Where a robot's elbow cover enters its upper arm there is a visible step. A coloured band should close it.

Datum: the arm's axis, at the band's lower edge, z up the arm.
- The elbow cover is a 70 mm tube made of two halves, split at 0 and 180 degrees. The halves may scatter by a tenth or two.
- A bead runs round the tube just below the datum: 71.2 mm across at z -0.6 to -1, back to 70 at z 0.
- The upper arm's shell begins at z 22.25 and is about 75 mm across there.
- The band is pushed on from below and must then stay, with no tools and no visible fixing.
- It has to come off again for repair without breaking.
- Two arms a robot, so 600 a year.

The bead is there to catch something, so the band is a snap ring, moulded in ABS and 22 mm high, 0.25 short of the shell above.

If the whole bore gripped the tube, every tenth of scatter between the halves would make it tight or loose. So the bore is 0.45 mm clear of the tube, and six narrow ribs inside, each 6 degrees wide, do the centring. They start at 27 degrees and so miss the splits. At the bottom they stand 0.05 mm off the tube; their lower ends drop behind the bead and hold.

To pass the bead, a rib must move out 0.55 mm on a 35 mm radius. Even if the whole ring stretched, that is 1.6 %, which ABS stands repeatedly.

The outside widens from 74 to 75.6 mm to meet the upper arm, and the bore opens upward for draft.

CAD program (CadQuery, mm):

```python
"""Arm band."""

import cadquery as cq

BAND_H = 22
ELBOW_R = 35

rib = (
    cq.Workplane("XZ")
    .polyline([(ELBOW_R + 0.05, 0), (ELBOW_R + 1, 0), (ELBOW_R + 1, BAND_H), (ELBOW_R + 0.25, BAND_H)])
    .close()
    .revolve(6, (0, 0, 0), (0, 1, 0))
)
part = (
    cq.Workplane("XZ")
    .polyline([(ELBOW_R + 0.45, 0), (ELBOW_R + 2, 0), (ELBOW_R + 2.8, BAND_H), (ELBOW_R + 0.7, BAND_H)])
    .close()
    .revolve(360, (0, 0, 0), (0, 1, 0))
)
for angle in range(27, 360, 60):  # ribs centre it on the elbow covers and catch on their bead
    part = part.union(rib.rotate((0, 0, 0), (0, 0, 1), angle))

result = part
```
